A small servo in a robot's forearm drives the wrist by a toothed belt. We need the piece that holds this motor on the forearm and lets the belt be fitted and tightened. Measure from the motor's shaft in its working place, x toward the wrist.

- Motor: 60 square, pilot 50 x 3, four 4.5 holes on a 70 circle, flange 7 thick, 1.3 kg
- Forearm: four M4 threads on a rectangle 82 x 42, its centre at x = +2
- Recess round them: 110 along x, 68 across
- The motor must move 6 mm toward the wrist to take the belt and 2 mm away to tension it
- Peak motor torque 1.9 N m on a pulley of 17.2 mm pitch radius
- Closed, dry space
- 60 needed yearly

The belt pulls with 1.9 / 0.0172 = 110 N plus its tension, so a flat plate is plenty. I laser cut it from 5 mm S235 and tap it in a jig. Zinc plating protects it, since paint would creep under the clamped faces.

The 5 mm come from the threads: the motor's four M4 screws hold in the plate itself, with 1.25 diameters of engagement. The pilot hole is 50.4. A close fit isn't needed, because the belt is set by sliding the plate.

Four slots do that. They are 4.8 wide with 8 mm between end centres, which is the 6 plus 2 mm of travel. They lie on the forearm's 82 x 42 pattern, along x.

The outline is 102 x 64 with 9 mm corners. With 8 mm of travel it uses the whole 110 mm recess, so there is no spare movement at the ends.

CAD program (CadQuery, mm):

```python
"""J5 motor plate."""

import cadquery as cq

CLEAR = {3: 3.4, 4: 4.5, 5: 5.5, 6: 6.6, 8: 9, 10: 11, 12: 13.5, 16: 18, 20: 22}  # ISO 273

# AC servo motor 60 frame, 200 W
frame, pilot, pcd, screw = 60, 50, 70, 4
MOTOR_PLATE_T, MOTOR_PLATE_SCREW, TENSION, SLACK = 5, 4, 2, 6  # a motor slides out to tension its belt, and in to let it over the flanges

slot_width = CLEAR[MOTOR_PLATE_SCREW] + 0.3

plate = (
    cq.Workplane("XY")
    .box(frame + 42, frame + 4, MOTOR_PLATE_T, centered=(True, True, False))
    .edges("|Z")
    .fillet(9)
)

# pilot bore
plate = plate.faces(">Z").workplane(origin=(0, 0, 0)).hole(pilot + 0.4)

# plate screws
plate = (
    plate.faces(">Z")
    .workplane(origin=(0, 0, 0))
    .rarray(frame + 22, frame - 18, 2, 2)
    .slot2D(SLACK + TENSION + slot_width, slot_width)
    .cutThruAll()
)

# motor screws, tapped through
plate = (
    plate.faces(">Z")
    .workplane(origin=(0, 0, 0))
    .polarArray(pcd / 2, 45, 360, 4)
    .hole(screw)
)

result = plate
```
